A laboratory pump has a sloped sheet-metal panel with a touchscreen and four keys. We need the facing that finishes it and hides the fixings. Origin: panel centreline at its lower edge, y up the slope, mm.

The panel is flat from y 2 to 107 and 152 wide. The screen's active area is 95 × 53.9 about (0, 65), behind a 104 × 57 cut-out, and fingers touch the glass directly. Keys of 13 diameter stand 1.5 proud of the sheet in 13.4 holes at y 22, x −1.75, 14.75, 31.25 and 47.75; they travel 0.3. Flush fixings, 4.2 across, lie at (±59.5, 36), (±59.5, 94), (−14, 20), (23, 13.5) and (60, 20), with a 4 mm stud at (−45, 24).

It is wiped daily with detergent and 70 % alcohol. We build 1,500 pumps a year.

A polycarbonate film with an adhesive back, 0.5 mm thick, does this without any fixing of its own. It is cut on a steel-rule die.

At 129 × 90 mm it covers all seven fixings and the stud; the tightest, at y 13.5, still has 1.4 mm of film below it. The corners have a 5 mm radius, so that a cloth doesn't lift them.

The window is 102 × 55 mm. That clears the active area all round and laps 1 mm over the cut-out's edges, which hides the cut metal. The key holes repeat the panel's 13.4 mm and leave webs of 3.1 mm, enough for the die. The keys still stand 1 mm above the film, and 0.7 mm when pressed. Alcohol on the film remains to be tested.

The part in CadQuery (millimetres):

```python
"""Overlay."""

import cadquery as cq

OVERLAY, OVERLAY_Y, OVERLAY_T = (129, 90, 5), 55, 0.5
SCREEN_Y, WINDOW = 65, (102, 55, 0.5)  # high enough for the 95 x 53.9 active area of a 4.3 inch panel
KEY_HOLE = 13.4
KEY_X = 23
KEY_Y = 22
KEY_PITCH = 16.5
KEYS = [(KEY_X + (k - 1.5) * KEY_PITCH, KEY_Y) for k in range(4)]


def rounded_plate(width, height, radius, y):
    return (
        cq.Workplane("XY")
        .center(0, y)
        .rect(width, height)
        .extrude(OVERLAY_T)
        .edges("|Z")
        .fillet(radius)
    )


window = rounded_plate(*WINDOW, SCREEN_Y)
key_holes = cq.Workplane("XY").pushPoints(KEYS).circle(KEY_HOLE / 2).extrude(OVERLAY_T)

overlay = rounded_plate(*OVERLAY, OVERLAY_Y).cut(window).cut(key_holes)

result = overlay
```
